One handle must open both roller pairs of a wire feeder to 1.4 mm for threading. Design the rocker between them; 60 a year.

Datum: wire at the drive wheel; x right, y back to the plate at 12, z up. Wire: 0.8 mm, later thinner too.
- Pivot: 4 mm screw, x 1, z 61, y 8–12.
- Handle's cam: y 2.2–11.8; pushes right 4.4 mm from x −12, z 102. Its handle turns in front.
- Upper roller lever: edge x 8, pivot x 12, z 81; push right below it.
- Lower lever's hook: face x 1.2, up to z 48, y 8–11.8, pivot z 22.5; push left, 30 N.
- Upper wheels: 19 mm, x ±9.9, z 58.5, y −4 to 3; the left one's 9 mm hub reaches the plate.
- Rest stop: x −13.5, z 71–82.
- Guide: x ≥ −6.5, z 71–82, corners rounded 1 mm; above it an inlet tube, 7 mm, x 0, y 0, z 86.5–102.5.
- Return spring: 5.5 mm, seat x −10, y 7, z 93.5.
- Sensor: x −22, z 81–95; gap at rest 0.5.

The cam acts 41 mm above the pivot, so its 4.4 mm turn the rocker about 6°. A toe near the pivot pushes the upper lever, and a finger hanging below it draws the lower lever's hook. Idle gaps of 0.4 and 0.8 mm let the rollers close on thinner wire. After these gaps, the pairs open to about 1.4 and 1.55 mm.

Toe and finger lie between y = 8 and 11.8, behind the wheels. The arm crosses at z = 64.6, just above the wheel's hub. Higher up, a blade 4.5 mm wide passes between stop and guide. Its heel faces the sensor, and a 2.5 mm deep pocket seats the spring. The top is cut back for the handle. Pushed over, it passes the inlet tube with only about 0.15 mm to spare, which play on the pivot and milling tolerances can use up. So this cut must start at z = 92 instead of 95.5, which leaves about 0.5 mm.

The finger is weakest: 30 N × 9 mm on a 3 × 3.8 mm section gives about 50 MPa, easy for 6061-T6. It is milled from flat bar in three set-ups and anodised black.

The model, in CadQuery:

```python
"""Release lever. A rocker. When the handle's cam pushes its top over, its toe opens the upper pair and its finger the lower pair,
each to 1.4 mm or more; the return spring brings it back."""

import math

import cadquery as cq

LEAD_IN = 0.3
PAIR_PITCH = 58.5
SHOULDER_D = 4
LEVER_PIVOT = (12, 22.5)
LEVER_W = 8
LEVER_Y = (2.2, 5, 11.8)
LINK_Y = 8
HOOK_X = (-1, 1.2)
SPRING_Y, SPRING_Z, SPRING_POCKET = 7, LEVER_PIVOT[1] + 12.5, 6
MEASURING_SEAT_X = -10
RELEASE_PIVOT = (1, 61)
RELEASE_BOSS_R = 4
RELEASE_BLADE_X, RELEASE_BLADE_Z, RELEASE_Y = (-13.5, -9), (73, 95.5), -6
RELEASE_HEEL_X, RELEASE_HEEL_Z, RELEASE_TOP_X, RELEASE_TOP_Z = -21.5, (85, 91), -7.5, 104.5
RELEASE_ARM_Z, FINGER_W, FINGER_Z = (64.6, 69.8), 3, 44.5
TOE_GAP, FINGER_GAP = 0.4, 0.8  # the rollers close on wire from 0.3; without wire, toe and finger keep them 0.1 off their wheels
HANDLE_PIVOT = (-16, 102)
CAM_R = 4


def corners(body, *points):
    """The plate's edges along y that stand at these points (x, z)."""
    return body.edges("|Y").filter(
        lambda e: any(math.hypot(e.Center().x - px, e.Center().z - pz) < 0.01 for px, pz in points)
    )


def block(x, y, z):
    return cq.Workplane(origin=(x[0], y[0], z[0])).box(x[1] - x[0], y[1] - y[0], z[1] - z[0], centered=False)


(x, z), back, (left, right), (arm_low, arm_high) = RELEASE_PIVOT, LEVER_Y[2], RELEASE_BLADE_X, RELEASE_ARM_Z
(heel_low, heel_high), pad, boss = RELEASE_HEEL_Z, HANDLE_PIVOT[0] + CAM_R, x - RELEASE_BOSS_R
toe, finger = LEVER_PIVOT[0] - LEVER_W / 2 - TOE_GAP, HOOK_X[1] + FINGER_GAP
outer = finger + FINGER_W
hollows = [(outer, arm_low - 1), (right, arm_high), (right, heel_low + 2), (pad, heel_high), (left, heel_low), (boss, arm_low), (finger, z - 6)]

lever = (
    cq.Workplane("XZ", origin=(0, back, 0))
    .polyline([
        (finger, FINGER_Z), (outer, FINGER_Z), hollows[0], (toe, arm_high - 3), (toe, arm_high), hollows[1], hollows[2],
        (RELEASE_TOP_X, heel_high - 1), (RELEASE_TOP_X, RELEASE_TOP_Z), (pad, RELEASE_TOP_Z), hollows[3], (RELEASE_HEEL_X, heel_high),
        (RELEASE_HEEL_X, heel_low), hollows[4], (left, arm_low), hollows[5], (boss, z - 2.5), hollows[6],
    ])
    .close()
    .extrude(back - RELEASE_Y)
)
lever = corners(lever, *hollows).fillet(3.1)
lever = corners(lever, (finger, FINGER_Z), (outer, FINGER_Z), (toe, arm_high), (toe, arm_high - 3), (boss, z - 2.5), (left, arm_low),
                (pad, RELEASE_TOP_Z), (RELEASE_TOP_X, RELEASE_TOP_Z)).fillet(1.2)

lever = (
    lever
    .cut(block((left, toe), (RELEASE_Y, LINK_Y), (FINGER_Z, RELEASE_BLADE_Z[0])))  # the arms pass behind the wheels
    .cut(block((left, toe), (RELEASE_Y, LEVER_Y[0] + 0.5), (RELEASE_BLADE_Z[1], RELEASE_TOP_Z)))  # and the top behind the handle
)

# the pivot hole with its lead-in, and the spring's pocket
lever = (
    lever
    .copyWorkplane(cq.Workplane("XZ", origin=(x, LINK_Y, z)))
    .cskHole(SHOULDER_D, SHOULDER_D + 2 * LEAD_IN, 90)
    .copyWorkplane(cq.Workplane("YZ", origin=(RELEASE_TOP_X, SPRING_Y, SPRING_Z + PAIR_PITCH)))
    .hole(SPRING_POCKET, RELEASE_TOP_X - MEASURING_SEAT_X)
)

result = lever
```
